An air bellows runs along the back of each finger of an exercise glove. When it is under pressure and curved, it lifts away with up to 9 N at each fixing point. Design the piece that keeps it down there.

Heights are from the cloth strip. The bellows' axis lies at 11 mm. At this point it has a plain neck, 13.1 mm across and 6 mm long, with 19 mm folds right against both ends. Below it, a base already sewn to the strip offers two ledges. They are 5.6 mm long, their outer edges are 14.3 mm apart, they overhang the base's waist by 0.7 mm, and their undersides lie at 1.6 mm. Notches 6 mm long in that base leave the cloth bare beside the ledges. Neighbouring fingers are close, so keep it within 20 mm wide and 22 mm high. It goes on last, from above, without tools. 460,000 a year.

It goes on from above over a finished bellows, so it is an arch with two snap legs: 17 mm wide, 19.6 mm high and 5.8 mm long, to fit between the folds. The arch has a 13.3 mm bore round the neck, open downward at 14.5 mm between the legs and 13.2 mm between their barbs, so the 13.1 mm neck just slips in without being crushed.

The legs are 1.25 mm thick. Each ends in a barb that hooks 0.55 mm under a ledge, with a sloped lead-in below and a flat top that can't ride off. Snapping on bends about 7.7 mm of leg by 0.55 mm: strain 1.5 x 1.25 x 0.55 / 7.7² = 1.7%, which suits PA6. The roof over the neck is 1.95 mm thick.

The shoulders are bevelled by 4.5 mm, so they catch less on clothing. The section is constant along the finger, so a plain two-part mould makes it without slides.

The part in CadQuery (millimetres):

```python
"""Holder. It stands astride a neck, between two folds, and carries no air."""

import cadquery as cq

ROOT_D = 12
BELLOWS_T = 0.5
NECK_D = ROOT_D + 2 * BELLOWS_T + 0.1  # the bellows is welded together from lengths, and a neck takes the tail of the one behind it, with room for the solvent
AIR_Z = 11  # the bellows' axis over the strip
HOLDER_L, HOLDER_W, HOLDER_H, HOLDER_CHAMFER, HOLDER_T = 6, 17, 19.6, 4.5, 1.25
LEDGE_Z = 1.6
LEDGE = 0.55


def holder_block(length):
    """A holder seen along the finger: a block with bevelled shoulders."""
    w, h, c, r = HOLDER_W / 2, HOLDER_H, HOLDER_CHAMFER, 2
    return (
        cq.Workplane("YZ")
        .polyline([(-w, 0), (w, 0), (w, h - c), (w - c, h), (c - w, h), (-w, h - c)])
        .close()
        .extrude(length / 2, both=True)
        .edges("|X and (not <Z)")
        .fillet(r)
    )


LEG_Y = HOLDER_W / 2 - HOLDER_T  # the inside of a holder's legs
BARB_Y = LEG_Y - 0.1 - LEDGE

saddle = NECK_D / 2 + 0.1
half = [(LEG_Y, 0), (BARB_Y, LEDGE_Z - 0.5), (BARB_Y, LEDGE_Z - 0.1), (LEG_Y, LEDGE_Z - 0.1), (LEG_Y, AIR_Z - 2), (saddle, AIR_Z)]
gap = cq.Workplane("YZ").polyline(half + [(-y, z) for y, z in half[::-1]]).close().extrude(HOLDER_L, both=True)
neck = cq.Workplane("YZ").center(0, AIR_Z).circle(saddle).extrude(HOLDER_L, both=True)

result = holder_block(HOLDER_L - 0.2).cut(gap).cut(neck)
```
